- Closes a belt drive on the flat side of a robot's forearm. One piece fits both sides, half a turn apart: 800 a year.
- Datum: the wrist's pivot, u backward along the arm, v up, w outward from the arm's machined rim.
- Rim: 6 mm wide. Its outline is round at the front, 60 mm radius about the pivot, and ends straight at u = 304, between v = -13 and 93.
- M4 threads at (u, v) = (285, 44), (172, 40), (56, 3) and (286, 6), in 12 mm bosses level with the rim.
- Inside: a pulley of up to 92 mm at the pivot reaches w = 9. A motor pulley of up to 34 mm at (228, 58) reaches w = 11.5.
- Nothing beyond w = 25, so that the arm enters fixtures.
- Weld spatter, dust and splashes (IP54); knocks from fixtures.

At 800 a year, and with one shape for both sides, a single injection mould pays. ABS of grade V0 puts itself out when spatter lands on it.

The cover follows the arm's outline, 1.5 mm inside its edge, so that it doesn't overhang the casting. It is 15 mm high with 2.5 mm walls. That leaves 12.5 mm inside, 1 mm over the motor pulley.

The outer edge is rounded by 12 mm. It slides off fixtures, and only 3 mm of the side wall stands upright, which helps the piece out of its mould.

Four hollow bosses, about 8 mm across, run from the roof down to the arm's own bosses. The screws then press on solid columns and don't bend the roof. Bosses and holes are tapered for the mould. The rim is plain and flat, to bed in sealant.

The part in CadQuery (millimetres):

```python
"""Belt cover, drawn in its place on the robot: the pivot is at y = -620, z = 0 and the arm's rim at x = -95, so u = y + 620, v = z and w = -x - 95."""

import cadquery as cq

FOREARM = 620
ROOT = 316
PRONG_X = 95
COVER_HEIGHT = 15
COVER_WALL = 2.5
PRONG_TOP, PRONG_LOW, PRONG_END = [(-ROOT, 93), (-400, 93), (-490, 75), (-556, 63)], [(-546, -44), (-496, -24), (-440, -13), (-ROOT, -13)], 60  # (y, z)
COVER_SCREWS = [(-335, 44), (-448, 40), (-564, 3), (-334, 6)]


def prong_outline(x, inset=0):
    """The side view of a prong and of its belt cover."""
    end = cq.Edge.makeCircle(PRONG_END - inset, cq.Vector(-FOREARM, 0, 0), cq.Vector(0, 0, 1), 90, 278)
    top = cq.Edge.makeSpline(
        [
            cq.Vector(-ROOT - inset, PRONG_TOP[0][1] - inset, 0),
            *[cq.Vector(y, z - inset, 0) for y, z in PRONG_TOP[1:]],
            end.startPoint(),
        ],
        tangents=[cq.Vector(-1, 0, 0), end.tangentAt(0)],
    )
    low = cq.Edge.makeSpline(
        [
            end.endPoint(),
            *[cq.Vector(y, z + inset, 0) for y, z in PRONG_LOW[:-1]],
            cq.Vector(-ROOT - inset, PRONG_LOW[-1][1] + inset, 0),
        ],
        tangents=[end.tangentAt(1), cq.Vector(1, 0, 0)],
    )
    root = cq.Edge.makeLine(low.endPoint(), top.startPoint())
    side = cq.Face.makeFromWires(cq.Wire.combine([end, top, low, root])[0])
    return side.moved(cq.Location(cq.Plane.named("YZ", (x, 0, 0))))


def cover_form(inset=0):
    """The belt cover's outside, or with inset its hollow."""
    side = prong_outline(-PRONG_X, 1.5 + inset)
    form = cq.Solid.extrudeLinear(side, cq.Vector(-(COVER_HEIGHT - inset), 0, 0))
    return cq.Workplane(obj=form).faces("<X").edges().fillet(12 - inset)


def cover_core():
    """The cover's hollow, round its screw bosses, with their holes."""
    core = cover_form(COVER_WALL)
    way = cq.Vector(-1, 0, 0)
    for y, z in COVER_SCREWS:
        origin = cq.Vector(-PRONG_X, y, z)
        core = core.cut(cq.Workplane(obj=cq.Solid.makeCone(4, 4.3, COVER_HEIGHT, origin, way)))
        core = core.union(cq.Workplane(obj=cq.Solid.makeCone(2.45, 2.2, COVER_HEIGHT, origin, way)))
    return core


result = cover_form().cut(cover_core())
```
